- Where a robot's forearm meets its wrist, four motor cables must be held fast, so that they twist only in the coil behind this point.
- Seat: a bore of 85 mm, 26 deep, with a shoulder of 82 inside diameter, open toward the wrist.
- Cables, all 35 mm from the axis: 5 mm at 246°, 6 mm at 260°, 6 mm at 278°, 5 mm at 290°.
- The two cables of each motor come with their shared plugs fitted: a round one 18 mm across and a flat one of 24 x 16 x 6 mm.
- Oil mist and grease may reach it. The cable jackets must not be cut or chafed.
- It has to come out again without tools when a motor is changed.
- 400 a year.

The plugs can't pass a hole that grips the cable, so each hole needs a way in from the side. A soft disc with slits gives that and does the gripping too.

It is cut from 6 mm nitrile sheet, which stands oil and is gentle on the jackets. With so flat a shape, a laser needs no mould.

The disc is 86 across for a seat of 85. Pressing it in squeezes it by 1 mm, shuts the 0.4 slits and tightens the holes on the cables. The shoulder behind stops it, and friction holds it, so no screws are needed. But it also has to come out without tools, and it lies 20 mm down the bore and fills it: a full disc would give the fingers nothing to pull except the cables. So it has a hole of 25 mm in the middle, through which a finger hooks behind it. As the middle is pulled forward, the soft disc dishes, and its rim draws in and lets go. Between this hole and the nearest cable hole, 35 - 3 - 12.5 = 19.5 mm of rubber is left.

The holes have the cables' own diameters, 5 and 6. Each slit runs straight outward from its hole to the rim. Beyond the larger holes 5 mm of rubber is left, and the thinnest web, between the cables at 278° and 290°, is 1.8.

CAD program (FreeCAD, mm):

```python
"""Wrist clamp."""

import FreeCAD as App
import Part
from FreeCAD import Vector

POWER_CABLE, ENCODER_CABLE, EARTH_WIRE = (9, 9, 8, 6, 6, 6), 5, 4
LEADS = [d for power in POWER_CABLE for d in (power, ENCODER_CABLE)] + [EARTH_WIRE]  # power and encoder of J1, of J2, and so on; the earth of the upper arm
CLAMP_THICKNESS = 6
CLAMP_SLIT = 0.4
FINGER_HOLE = 25  # the clamp is pulled out by it
WRIST_CLAMP_SEAT = (85, 26)  # diameter, depth from the face
WRIST_LEADS_AT, WRIST_BEARINGS = 35, (260, 246, 278, 290)  # where the leads of J5 and J6 pass the wrist clamp
outside = WRIST_CLAMP_SEAT[0] + 1
holes = [(d, WRIST_LEADS_AT, a) for d, a in zip(LEADS[8:], WRIST_BEARINGS)]

origin, axis = Vector(0, 0, 0), Vector(0, 0, 1)

# the seam of the rim lies in a slit, so that the rim stays whole between slits
clamp = Part.makeCylinder(outside / 2, CLAMP_THICKNESS)
clamp.rotate(origin, axis, WRIST_BEARINGS[0])
clamp = clamp.cut(Part.makeCylinder(FINGER_HOLE / 2, CLAMP_THICKNESS))
for d, r, angle in holes:
    hole = Part.makeCylinder(d / 2, CLAMP_THICKNESS, Vector(r, 0, 0))
    slit = Part.makeBox(outside, CLAMP_SLIT, CLAMP_THICKNESS, Vector(r, -CLAMP_SLIT / 2, 0))
    for tool in (hole, slit):
        tool.rotate(origin, axis, angle)
        clamp = clamp.cut(tool)

result = clamp.removeSplitter()
Part.show(result)
```
